An 84-tooth pulley, 300 a year, drives a wafer robot's elbow with 6 N m through a 3 mm GT belt, 12 mm wide, that must come off downward. Heights count from the end of its 25 mm shaft, whose 10 mm bore must stay open and which has four M3 threads and a 3 mm dowel on 17.5 mm; the pulley may press only on a 27.2 mm sleeve at +3 mm, and the belt runs from +0.5 to -11.5 mm. The link round it leaves 86 mm across, from +7.5 to -19 mm, save that six screw heads, 7 mm across on a 42 mm circle, hang down to +3.5 mm. Its 8 mm stop pin, at 34 mm radius and down to +2.5 mm, must meet rubber buffers, 12 mm across and 4 mm high, 82° either side of the folded position with 235 N; seen from above, the dowel stands 135° anticlockwise from that position and a tooth gap 90°, in vacuum at 1e-7 mbar.

Peak torque pulls 6 / 0.0401 = 150 N in the belt, which bare 6061-T6 teeth carry. The pulley is turned, then groove, holes and teeth are milled. The tooth gaps, 1.8 mm wide and 1.15 mm deep, have the size of the belt's teeth, so the mesh has no backlash.

The upper flange, 84 mm across, is solid; below there are only four M2.5 threads for a loose flange, so the belt slides off.

The socket for the shaft is 3.5 mm deep. The shaft fills 3 mm, so the screws pull the pulley onto the sleeve alone.

The upper flange is 5.5 mm thick and ends 1 mm under the link, which keeps the stop pin short. Inside, it is open 52 mm across down to +3 mm, so the link's screw heads clear it by 0.5 mm. The pin runs in an arc groove 9 mm wide and 4.5 mm deep. Seats of 11.8 mm at its ends grip the buffers, 98.9° from the folded position, so the pin touches them at 82°.

The model, in CadQuery:

```python
"""Shoulder pulley. The first belt's large pulley. It centres on the shaft and seats on the sleeve alone, so that its screws clamp the two bearings above the sleeve.

z = 0 is the upper end of the teeth, 1 mm above the shaft's end; the stop pin's folded position lies toward -Y.
The levels named _Z count from the robot's flange, where the shaft ends at -21."""

import math
import cadquery as cq

FIT = 0.04
FINE_EDGE = 0.3
DOWEL_D = 3
SWING_STOP = 82  # hard stop: the links lie nearly in line and take a pull at the wrist off the first belt
NOSE_BEARING_BORE = 25
NOSE_GAP = 0.5  # between shaft and pulley: twice what the two bearings may lack in width
INNER_BORE = 10
STOP_R = 34
STOP_D = 8
STOP_GROOVE_W, STOP_GROOVE_DEPTH = 9, 4.5
STOP_RIM_BORE, STOP_RIM_T = 52, 5.5  # the bore clears the link's screw heads; the flange rises toward the link, so that the pin is short
BUFFER_D = 12
BUFFER_SEAT_D = 11.8
BELT_PITCH, BELT_LAND = 3, 0.38
GAP_W, GAP_DEPTH = 1.8, 1.15
RELIEF_D, RELIEF_RISE = 3, 0.9
ROOT_TEETH = 84
FIRST_FACE_Z, FIRST_FACE_H = -20, 13  # the toothed face's upper end, and its height
SHOULDER_FLANGE_D = 84
KEEPER_CIRCLE = 66
PULLEY_HUB_Z, PULLEY_PILOT_H, PULLEY_RECESS_D, PULLEY_RECESS_H = -18, 3, 50, 7
PULLEY_CIRCLE = 17.5
PULLEY_SCREW_CLEARANCE = 3.4
KEEPER_SCREW_D, KEEPER_SCREW_PITCH, KEEPER_THREAD_DEPTH = 2.5, 0.45, 5.5
INNER_END_Z = PULLEY_HUB_Z - PULLEY_PILOT_H
PULLEY_FLOOR_Z = INNER_END_Z - NOSE_GAP


def polar(r, angle):
    return r * math.cos(math.radians(angle)), r * math.sin(math.radians(angle))


def circle(d, count):
    return [polar(d / 2, 360 * k / count) for k in range(count)]


PULLEY_DOWEL = polar(PULLEY_CIRCLE / 2, 45)
BUFFER_ARC = SWING_STOP + 2 * math.degrees(math.asin((STOP_D + BUFFER_D) / 4 / STOP_R))
BUFFERS = [polar(STOP_R, angle - 90) for angle in (-BUFFER_ARC, BUFFER_ARC)]


def drills(z, points, d, height):
    """Round cutters that run from the level z, down if the height is negative."""
    return cq.Workplane("XY", origin=(0, 0, z)).pushPoints(points).circle(d / 2).extrude(height)


def stop_groove():
    """The buffers in its ends are the reach axis's stops."""
    inner, outer = STOP_R - STOP_GROOVE_W / 2, STOP_R + STOP_GROOVE_W / 2
    first, last = -BUFFER_ARC - 90, BUFFER_ARC - 90
    return (
        cq.Workplane("XY", origin=(0, 0, STOP_RIM_T))
        .moveTo(*polar(outer, first))
        .threePointArc((0, -outer), polar(outer, last))
        .lineTo(*polar(inner, last))
        .threePointArc((0, -inner), polar(inner, first))
        .close()
        .extrude(-STOP_GROOVE_DEPTH)
    )


top, seat, web = PULLEY_HUB_Z - FIRST_FACE_Z, PULLEY_FLOOR_Z - FIRST_FACE_Z, PULLEY_RECESS_H - FIRST_FACE_H
tip_r = round(2 * (ROOT_TEETH * BELT_PITCH / math.tau - BELT_LAND), 2) / 2
socket_r = (NOSE_BEARING_BORE + FIT) / 2
flange_r, rim_r = SHOULDER_FLANGE_D / 2, STOP_RIM_BORE / 2

pulley = (
    cq.Workplane("XZ")
    .polyline([
        (INNER_BORE / 2, web),
        (PULLEY_RECESS_D / 2, web),
        (PULLEY_RECESS_D / 2, -FIRST_FACE_H),
        (tip_r, -FIRST_FACE_H),
        (tip_r, 0),
        (flange_r, 0),
        (flange_r, STOP_RIM_T - FINE_EDGE),
        (flange_r - FINE_EDGE, STOP_RIM_T),
        (rim_r + FINE_EDGE, STOP_RIM_T),
        (rim_r, STOP_RIM_T - FINE_EDGE),
        (rim_r, top),
        (socket_r + FINE_EDGE, top),
        (socket_r, top - FINE_EDGE),
        (socket_r, seat),
        (INNER_BORE / 2, seat),
    ])
    .close()
    .revolve(360, (0, 0, 0), (0, 1, 0))
)

# tooth gaps and their reliefs
gaps = cq.Workplane("XY").polarArray(tip_r, 0, 360, ROOT_TEETH).slot2D(2 * GAP_DEPTH, GAP_W).extrude(-FIRST_FACE_H)
reliefs = (
    cq.Workplane("XY")
    .polarArray(tip_r + RELIEF_RISE, 0, 360, ROOT_TEETH)
    .circle(RELIEF_D / 2)
    .extrude(-FIRST_FACE_H)
)
pulley = pulley.cut(gaps).cut(reliefs)

# stop groove and buffer seats
pulley = pulley.cut(stop_groove()).cut(drills(STOP_RIM_T, BUFFERS, BUFFER_SEAT_D, -STOP_GROOVE_DEPTH))

# pulley screws and dowel
pulley = (
    pulley
    .cut(drills(seat, circle(PULLEY_CIRCLE, 4), PULLEY_SCREW_CLEARANCE, web - seat))
    .cut(drills(seat, [PULLEY_DOWEL], DOWEL_D, web - seat))
)

# blind threads for the keeper, with the tap drill three pitches deeper
keeper_places = circle(KEEPER_CIRCLE, 4)
pulley = (
    pulley
    .cut(drills(-FIRST_FACE_H, keeper_places, KEEPER_SCREW_D, KEEPER_THREAD_DEPTH))
    .cut(drills(-FIRST_FACE_H, keeper_places, KEEPER_SCREW_D - KEEPER_SCREW_PITCH,
                KEEPER_THREAD_DEPTH + 3 * KEEPER_SCREW_PITCH))
)

result = pulley
```
